A toothed belt runs in a room in the underside of a lift stage's base. This piece closes the room and keeps fingers and dirt out.

- Datum: the axis of the large pulley, with x toward the small one.
- It lies in a recess 2.5 mm deep. The recess is bounded by arcs of 40.5 mm radius about the datum and 28 mm about x 58.2, joined by tangents.
- M2.5 threads in the ledge: (−12.2, ±33.6) and (73.2, ±17.8).
- The pulleys turn 1 mm above the ledge.
- The base stands flat on a bench, so nothing may project below it.
- It comes off for every belt change. No load but handling.
- 200 a year.

With only handling loads, a flat sheet is enough: 5052, 2 mm thick, cut by laser. No bend or rib is needed, and none would fit, since the pulleys turn 1 mm above it.

The outline follows the recess with 0.3 mm of play all round, so the cover drops in without fitting and its shape sets which end goes where. It does not set which face: the cover also drops in upside down, and the screw heads would then stand 0.85 mm below the base. The countersinks must face the bench. At 2 mm in a 2.5 mm recess it stays 0.5 mm clear of the bench.

The four screws are countersunk from below for the same reason. An M2.5 head needs 1.35 mm of countersink, and the 2 mm sheet leaves a land of 0.65 mm beneath it. The edges are tumbled before anodising, as the cover is handled at each belt change.

CAD program (OpenSCAD, mm):

```openscad
// Belt cover.

$fn = 192;

CLEAR = 2.9;  // ISO 273: medium for M2.5
SUNK_HEAD = 5.6;
BELT_ROOM_R = [31.5, 19];
LID_LAP = 9;
LID_PLAY = 0.3;
SHEET = 2;
BELT_PITCH = 5;
BELT_TEETH = 51;
BIG_TEETH = 36;
SMALL_TEETH = 18;
BIG_R = BIG_TEETH * BELT_PITCH / (2 * PI);
SMALL_R = SMALL_TEETH * BELT_PITCH / (2 * PI);
FREE_BELT = BELT_PITCH * (BELT_TEETH - (BIG_TEETH + SMALL_TEETH) / 2);
CENTRES = (FREE_BELT + sqrt(pow(FREE_BELT, 2) - 8 * pow(BIG_R - SMALL_R, 2))) / 4;
eps = 0.01;

function polar(radius, angle) = [radius * cos(angle), radius * sin(angle)];

LID_SCREWS = [
    for (i = [0, 1], side = [-1, 1])
        [[0, CENTRES][i], 0] + polar(BELT_ROOM_R[i] + LID_LAP / 2 - LID_PLAY, side * [110, 50][i])
];

// Through holes, countersunk from below at 90 degrees to the diameter of the mouth.
module countersunk(places, depth, d = CLEAR, mouth = SUNK_HEAD) {
    for (place = places)
        translate([place.x, place.y, -eps]) {
            cylinder(h = depth + 2 * eps, d = d);
            cylinder(h = (mouth - d) / 2 + eps, r1 = mouth / 2 + eps, r2 = d / 2);
        }
}

// Two radii about the axes of the large and the small pulley, and their common tangents.
module belt_outline(big, small) {
    hull() {
        circle(big);
        translate([CENTRES, 0]) circle(small);
    }
}

difference() {
    linear_extrude(SHEET)
        belt_outline(BELT_ROOM_R[0] + LID_LAP - LID_PLAY, BELT_ROOM_R[1] + LID_LAP - LID_PLAY);
    countersunk(LID_SCREWS, SHEET);
}
```
